Wanted: the cross member of a robot's rigid front axle, 300 a year, to be welded up with its fittings and painted.

Datum: the axle's middle. At each end, 228 mm out, it carries an upright steel boss 40 mm in diameter and 50 mm long, in which the steered wheel's pivot turns. Welded brackets with 30 mm feet stand on it: dampers on top at ±170, an upper link on top at +60, and lower arms underneath at ±140. The steering gear's 84 mm wide bracket goes on the front face, in the middle. A plate for the sideways link stands on the rear face at +129, and a guard hangs underneath at ±70.

Each wheel's middle is 322.5 mm out and carries 820 N at rest; allow three times that for bumps. The axle lives in spray and mud, so water must not collect in it.

Brackets land on all four sides, so a square tube gives each a flat face. Between the dampers the bending is constant: 3 × 820 N × 152.5 mm = 375 N m.

A 40 × 40 × 3 mm tube in S235 has a section modulus of about 4.6 cm³ at its weakest place, which gives some 80 MPa. A 30 × 30 × 2 mm tube, with 1.8 cm³, would reach about 207 MPa, too near the 235 MPa yield for a welded axle.

The tube is sawn to 436 mm. Each end is coped to a 40 mm circle centred 228 mm out, so it wraps the inner side of the boss and the weld follows a curve instead of touching along a line.

The bosses close both ends. One 4 mm hole in the middle of a wall lets the welding heat breathe. Fitted facing down, it also drains the tube.

CAD program (build123d, mm):

```python
"""Beam. Origin: the axle's middle. Drawn upside down: the wall with the vent, at +z, is the underside when fitted."""

from build123d import *

BEAM, BEAM_WALL = 40, 3
TUBE_R = 4
VENT = 4
KINGPIN_Y = 228
BOSS_D = 40
BEAM_L = 436
CUT = Mode.SUBTRACT
DOWN = (Align.CENTER, Align.CENTER, Align.MAX)


def holes(d, places, z, depth):
    """Holes that go down from the height z."""
    with Locations(*((x, y, z) for x, y in places)):
        Cylinder(d / 2, depth, align=DOWN, mode=CUT)


with BuildPart() as beam:
    with BuildSketch(Plane.YZ):
        RectangleRounded(BEAM, BEAM, TUBE_R)
        RectangleRounded(BEAM - 2 * BEAM_WALL, BEAM - 2 * BEAM_WALL, TUBE_R - BEAM_WALL, mode=CUT)
    extrude(amount=BEAM_L / 2, both=True)
    holes(BOSS_D, [(-KINGPIN_Y, 0), (KINGPIN_Y, 0)], BEAM, 2 * BEAM)
    holes(VENT, [(0, 0)], BEAM / 2, BEAM / 2)

result = beam.part
```
